A tilting camera box has two metal side plates that carry bearings, cameras and motor; what's missing is the skin between them. From the tilt axis the plates' outline reaches 113 mm forward, 102 back, 82 up and 102 down, with corner radii of 35 mm at front top, 55 at front bottom, 100 at rear bottom and 70 at rear top. Their inner faces are 188 mm apart, each with a 1 mm rubber gasket that should be squeezed to 0.8. Four M4 screws a side come through at (forward, up) 91, −80; −67, −67; −76, 56; and 97, 66. Two 30 mm windows sit in the front, 45 mm either side of the middle and 29 up, behind a glued 2 mm black panel 94 mm high, which covers the flat of the front from one side plate to the other. The skin keeps out rain and carries only its own weight and a hand's touch. Thirty a year.

Since the side plates carry the cameras, this is only a cover, and 3 mm of wall is enough. One closed ring has no seam on top for rain to enter. At 30 a year a mould for it wouldn't pay, so it is printed in PA12 and painted black.

The length is 188 − 2 × 0.8 = 186.4 mm, which squeezes both gaskets as asked when the plates are drawn home. Printed to that length, the ring couldn't be trusted to seal: PA12 holds about ±0.3%, here ±0.56 mm, and the two gaskets are squeezed by only 0.4 mm together, so a short ring would leave a gap for rain. It is therefore printed 0.5 mm longer at each end, 187.4 mm in all, and both ends are milled back alike to 186.4 ± 0.1 mm before painting. Even the shortest print, 186.84 mm, leaves 0.44 mm to mill, and the gaskets are then squeezed by 0.3 to 0.5 mm together. The model shows the finished shell; with END_STOCK at 0.5 it gives the one to print. Posts of 9 mm radius run along the inside at the four screw points and merge with the wall. Each end has 5 mm holes, 11 mm deep, for threaded inserts, because screws cut straight into nylon wear out when the box is opened again.

At the front a recess 2 mm deep takes the panel flush. The wall is thickened inside there, so that 2 mm of nylon still backs it. Two 30 mm holes hold the windows.

The model, in build123d:

```python
"""Camera shell. About the tilt axis, which is its X."""

import math
from build123d import *

CAMERA_GASKET = 1
RUBBER_FITTED = 0.8
PRINT_WALL = 3
END_STOCK = 0  # 0.5 for the print, whose ends are then milled to length
CAMERA_HALF = 102
CAMERA_SIDE = 8
CAMERA_OUTLINE = ((-113, -102, 55), (102, -102, 100), (102, 82, 70), (-113, 82, 35))  # about the tilt axis
CAMERA_POSTS = ((-91, -80), (67, -67), (76, 56), (-97, 66))
EYE_X = 45
EYE_Z = 29
EYE_D = 30
FACE_Z = (-47, 47)
SIDES = (1, -1)
HANGING = (Align.CENTER, Align.CENTER, Align.MAX)


def slab(x=(-900, 900), y=(-900, 900), z=(-200, 1700)):
    (x0, x1), (y0, y1), (z0, z1) = sorted(x), sorted(y), sorted(z)
    return Solid.make_box(x1 - x0, y1 - y0, z1 - z0, Plane((x0, y0, z0)))


def rounded(points, radius=0):
    """A face through corners (x, y) or (x, y, radius of that corner)."""
    face = Face(Wire.make_polygon([(*p[:2], 0) for p in points]))
    for p in points:
        if r := (p[2] if len(p) > 2 else radius):
            face = face.fillet_2d(r, [face.vertices().sort_by_distance((*p[:2], 0))[0]])
    return face if face.normal_at().Z > 0 else -face


def drill(plane, points, d, depth):
    """Holes from the plane downward, in the part being built."""
    with Locations(plane), Locations(*points):
        Cylinder(d / 2, depth, align=HANGING, mode=Mode.SUBTRACT)


def handed(points, side):
    return [(side * p[0], *p[1:]) for p in points]


CAMERA_INSIDE = CAMERA_HALF - CAMERA_SIDE
SHELL_HALF = CAMERA_INSIDE - RUBBER_FITTED * CAMERA_GASKET
PRINT_HALF = SHELL_HALF + END_STOCK
CAMERA_FRONT, FACE_THICK = CAMERA_OUTLINE[0][0], 2
EYES = [(s * EYE_X, EYE_Z) for s in SIDES]


def camera_section(wall):
    with BuildSketch(mode=Mode.PRIVATE) as section:
        add(rounded(CAMERA_OUTLINE))
        add(rounded([(y - math.copysign(wall, y), z - math.copysign(wall, z), r - wall) for y, z, r in CAMERA_OUTLINE]), mode=Mode.SUBTRACT)
        with Locations(*CAMERA_POSTS):
            Circle(9)
        add(rounded(CAMERA_OUTLINE), mode=Mode.INTERSECT)
    return section.sketch


with BuildPart() as shell:
    extrude(Plane.YZ * camera_section(PRINT_WALL), PRINT_HALF, both=True)
    add(slab((-PRINT_HALF, PRINT_HALF), (CAMERA_FRONT + 1, CAMERA_FRONT + 2 * FACE_THICK), (FACE_Z[0] - 3, FACE_Z[1] + 3)))  # backs the face's recess
    add(slab(y=(CAMERA_FRONT - 1, CAMERA_FRONT + FACE_THICK), z=FACE_Z), mode=Mode.SUBTRACT)
    drill(Plane.XZ.offset(-CAMERA_FRONT), EYES, EYE_D, 8)
    for side in SIDES:
        drill(Plane((side * PRINT_HALF, 0, 0), (0, side, 0), (side, 0, 0)), handed(CAMERA_POSTS, side), 5, 11 + END_STOCK)

result = shell.part
```
